Staff should see from the front and both sides that the robot is working, by a blue line of light about 200 mm above the floor. The line sits in a 20 mm slot between two decks. Datum: centre of the lower deck's top face, front at −y. The deck's rim is a rounded square, 466 mm wide and 506 mm across its corners. A lidar in the same slot has a body 60 mm square, centred at (0, −160) and 5 mm high above the deck; its beam needs the upper 10 mm of the slot. Partitions stand on the deck and reach forward to y = −17 near the rim. The light source is a self-adhesive LED strip, 8 mm wide and 1.5 mm thick, 24 V and 4 W. The visible face is wiped daily. One per robot, 300 a year.

I let light travel through the part from the back edge to the front edge, so the LEDs stay out of sight. A flat C-shaped piece does this. It is laser-cut from 8 mm blue, lightly diffusing acrylic, and the cut outer edge is the face that shines. As cut, that edge won't stand the daily wiping: the laser leaves it under stress, and wipes with alcohol then craze it. So each ring is annealed after cutting, for 3 hours at 80 °C, and cooled slowly before the LED strip goes on.

Eight millimetres matches the LED strip and leaves 12 mm of the slot for the lidar's beam. The outer edge follows the deck's rim at 233 mm from the centre line. The ring is 38 mm wide, so its inner edge is at 195 mm. The lidar's body reaches to 190 mm, which leaves room for the strip between them. Those 38 mm of plastic also blend the separate LEDs into one line.

The ends are cut straight at y = −25, 8 mm short of the partitions.

CAD program (CadQuery, mm):

```python
"""Light ring."""

import math
import cadquery as cq


def sin(angle):
    return math.sin(math.radians(angle))


def cos(angle):
    return math.cos(math.radians(angle))


BULGE, PLAN_ARC = 20, 15  # the base's corners stand this far outside its circle; half the angle of a side's arc
RING_HALF, RING_W, RING_T, RING_END = 233, 38, 8, -25  # light ring


def plan_radii(half, bulge):
    """Radius of a side and of a corner of the base's outline."""
    step = bulge / ((math.sqrt(2) - 1) * sin(PLAN_ARC) + cos(PLAN_ARC) - 1)
    corner = half - step * (1 + sin(PLAN_ARC) - cos(PLAN_ARC))
    return corner + step, corner


def plan(half, bulge=BULGE):
    """The base's outline of eight tangent arcs; without bulge it is a circle."""
    side, tip = plan_radii(half, bulge)[0], (half + bulge) * cos(45)
    x, y = half - side * (1 - cos(PLAN_ARC)), side * sin(PLAN_ARC)
    outline = cq.Workplane("XY").moveTo(x, -y)
    for turn in (0, 90, 180, 270):
        middle, end, corner, last = (
            (px * cos(turn) - py * sin(turn), px * sin(turn) + py * cos(turn))
            for px, py in ((half, 0), (x, y), (tip, tip), (y, x))
        )
        outline = outline.threePointArc(middle, end).threePointArc(corner, last)
    return outline.close()


ring = plan(RING_HALF).extrude(RING_T).cut(plan(RING_HALF - RING_W).extrude(RING_T))
front = (
    cq.Workplane("XY")
    .box(3 * RING_HALF, RING_HALF, 3 * RING_T, centered=(True, False, True))
    .translate((0, RING_END - RING_HALF, 0))
)

result = ring.intersect(front)  # annealed after laser cutting: 3 hours at 80 °C, then cooled slowly
```
